Four transistors, each 3.3 mm square and giving off 0.2 W, hang in a row under a motor's drive board, at 3.3 and 7.6 mm to either side of the row's middle. Their flat faces stand 1.1 mm above a milled aluminium seat of 19.9 x 5.4 mm; this part must bridge that gap, carry the heat across, insulate up to 71 V, and take up the spread in solder and casting heights without straining the joints. Each unit has two such rows, which makes 40,000 parts a year.

The gap varies, so the bridge has to be soft. Filled silicone sheet conducts heat, insulates and yields, and a steel-rule die cuts it.

At 1.5 mm thick it is squeezed by 0.4 mm in the 1.1 mm gap, about 27 %. That keeps it in contact if a transistor sits a little high or low.

One strip serves all four transistors. The row is 18.5 mm long, and the pad's 19 x 4.5 mm covers it with 0.25 mm over at each end and 0.6 mm at each side. It still lies wholly on the seat, with 0.4 mm all round.

With a grade of 2 W/(m K), the path under one transistor is 1.1 mm / (2 × 10.9 mm²), or 50 K/W. At 0.2 W that is a rise of 10 K, so an ordinary grade will do.

The model, in CadQuery:

```python
"""Thermal pad."""

import cadquery as cq

PAD_SIZE = (19, 4.5)
PAD_T = 1.5

result = (
    cq.Workplane("XY")
    .rect(*PAD_SIZE)
    .extrude(PAD_T)
    .edges("|Z")
    .fillet(0.5)
)
```
